A two-shelf castor cart has an upright post at each corner. This piece joins two posts along the shelf's long edge and carries that edge.

- Posts: 40 mm square, slotted, with their facing sides 720 mm apart.
- Cast corner brackets, 36 mm wide, join piece and post, with M6 screws 20 mm from the inside corner.
- The shelf, 2 mm sheet, lies on top and is held by M6 screws at the middle and 235 mm to each side. The top must be flat and flush with the cross pieces.
- On some shelves, cross pieces butt against the inner side, 155 mm to each side of the middle, and need the same brackets.
- Load: half of a 60 kg shelf load, 300 N, spread along the length.
- The maker wants no welding on the cart.
- Indoor use, handled daily.
- 240 a year.

Screws are needed on three sides and at different places on different shelves. A standard 40 x 40 mm profile with an 8 mm slot in each face takes M6 nuts anywhere along its length, so the piece needs no drilled holes and one length serves every shelf. The shop saws it to 720 mm. Square tube would need welding, or a drilling pattern for each place.

The ends are cut square and butt against the posts; the open slots let the nuts slide in before assembly.

Counting only the 1.6 mm outer walls at top and bottom, the second moment of area is about 4 x 15.9 x 1.6 x 19.2² = 37,500 mm⁴. Under 300 N the stress is 300 x 720 / 8 x 20 / 37,500 = 14 MPa and the sag under 0.6 mm. A lighter section would carry the load, but wouldn't match the posts and brackets.

The model, in CadQuery:

```python
"""Long rail, drawn standing on one end: its length runs up z from 0, so the brief's middle is at half the length. All four sides are alike, and any can be the top."""

import cadquery as cq

CART_W = 800
PROFILE = 40
LONG_RAIL = CART_W - 2 * PROFILE
SLOT_W, SLOT_LIP, SLOT_INSIDE, PROFILE_WALL, CORE, CORE_D = 8.2, 4.5, 20, 1.6, 13, 6.8  # light profile 40 x 40, slot 8

half, wide, web = PROFILE / 2, SLOT_INSIDE / 2, 0.7 * PROFILE_WALL
under, skin, rib, cell = half - SLOT_LIP, half - PROFILE_WALL, SLOT_W / 2 + 2.7, half - wide - 2 * PROFILE_WALL
slot = [(CORE / 2, CORE / 2 - web), (wide + web, wide), (skin, wide), (skin, rib), (under, rib), (under, SLOT_W / 2), (half + 1, SLOT_W / 2)]

length = LONG_RAIL

profile = cq.Workplane("XY").rect(PROFILE, PROFILE).extrude(length).edges("|Z").fillet(3)

groove = cq.Workplane("XY").polyline(slot + [(x, -y) for x, y in reversed(slot)]).close().extrude(length)
for angle in (0, 90, 180, 270):
    profile = profile.cut(groove.rotate((0, 0, 0), (0, 0, 1), angle))

cells = (
    cq.Workplane("XY")
    .rarray(half + wide, half + wide, 2, 2)
    .rect(cell, cell)
    .extrude(length)
    .edges("|Z")
    .fillet(1.5)
)
core = cq.Workplane("XY").circle(CORE_D / 2).extrude(length)

result = profile.cut(cells).cut(core)
```
